One gear motor raises a carriage by two toothed belts, one at each side of the machine. This part passes its torque to both belt pulleys.

Along x, from its middle:
- Gearbox: hollow output, 25 mm bore with an 8 mm keyway, centred at 95, 96 long.
- Bearing units: 25 mm bore, centres at ±346.
- Pulleys: 25 mm bore, pitch radius 48.4; hubs from ±366 to ±415, belts at ±396.
- The right pulley (+x) has an 8 mm keyway and is held endwise by a washer and an M8 screw.
- The left pulley is gripped by a friction bush from −389 to −409, at any angle.

Loads: 145 N m peak from the gearbox, half to each pulley. Each belt pulls its pulley with up to 3 kN. Up to 120 rpm, both ways.

Dry indoor use. Make 300 a year.

Every neighbour has a 25 mm bore, so the shaft keeps one diameter and they all slide on from the ends. Bright C45 bar is turned at the ends and ground along its length.

Bending governs. The belt pulls 50 mm outside the bearing: 3 kN × 50 mm = 150 N m, or 98 MPa, and that moment runs on from bearing to bearing. The gearbox's key seat about doubles the stress locally, which C45 still bears. Torsion adds 73 N m, 24 MPa.

The gearbox sits off centre, so the left side twists over 491 mm and the right over 301. At peak torque the belts differ by about 0.2 mm, which the carriage can bear.

The length is 826. The right end stops 2 mm inside the pulley's face, so the washer clamps the pulley and not the shaft. That end is tapped M8, 18 deep. Key seats 8 wide and 4 deep serve the gearbox (70 long) and the right pulley (32 long). The left end stays plain for the friction bush.

CAD program (FreeCAD, mm):

```python
"""Lift shaft. It is drawn along z, which is the brief's x: z = 0 is its middle, and the right end lies at +z."""

import FreeCAD as App
import Part
from FreeCAD import Vector

PITCH = {3: 0.5, 4: 0.7, 5: 0.8, 6: 1, 8: 1.25, 10: 1.5, 12: 1.75, 16: 2, 20: 2.5, 22: 1.5}
KEYS = {14: (5, 3), 20: (6, 3.5), 25: (8, 4), 30: (8, 4)}  # DIN 6885: shaft, key width, depth in the shaft
LIFT_SHAFT_D = 25
LIFT_SHAFT_X = 413
BELT_X = 396
LIFT_GEAR_X = 95
END_THREAD = 18
LIFT_KEYS = [(BELT_X - 4, 32), (LIFT_GEAR_X, 70)]  # middle, length


def bore(shape, d, length, starts, way=(0, 0, 1)):
    return shape.cut([Part.makeCylinder(d / 2, length, Vector(*p), Vector(*way)) for p in starts])


def tapped(shape, m, depth, starts, way=(0, 0, 1)):
    """Blind tapped holes, with the core hole two pitches deeper."""
    shape = bore(shape, m, depth, starts, way)
    return bore(shape, round(m - PITCH[m], 1), depth + 2 * PITCH[m], starts, way)


def key_seats(shape, shaft, seats):
    """Closed key seats (middle, length) on the +y side of a shaft along z."""
    width, depth = KEYS[shaft]
    for z, length in seats:
        seat = oblong(length, width)
        seat.translate(Vector(0, shaft / 2 - depth, z))
        # the cutter runs 1 mm out of the shaft
        shape = shape.cut(seat.extrude(Vector(0, depth + 1, 0)))
    return shape


def oblong(length, width):
    """A slot face in the XZ plane, long along z."""
    r = width / 2
    s = length / 2 - r
    return Part.Face(Part.Wire([
        Part.LineSegment(Vector(r, 0, -s), Vector(r, 0, s)).toShape(),
        Part.Arc(Vector(r, 0, s), Vector(0, 0, s + r), Vector(-r, 0, s)).toShape(),
        Part.LineSegment(Vector(-r, 0, s), Vector(-r, 0, -s)).toShape(),
        Part.Arc(Vector(-r, 0, -s), Vector(0, 0, -s - r), Vector(r, 0, -s)).toShape(),
    ]))


r, half = LIFT_SHAFT_D / 2, LIFT_SHAFT_X
shaft = Part.makeCylinder(r, 2 * half, Vector(0, 0, -half))
shaft = shaft.makeChamfer(1, [e for e in shaft.Edges if isinstance(e.Curve, Part.Circle)])
shaft = key_seats(shaft, LIFT_SHAFT_D, LIFT_KEYS)
shaft = tapped(shaft, 8, END_THREAD, [(0, 0, half)], (0, 0, -1))

result = shaft
Part.show(result)
```
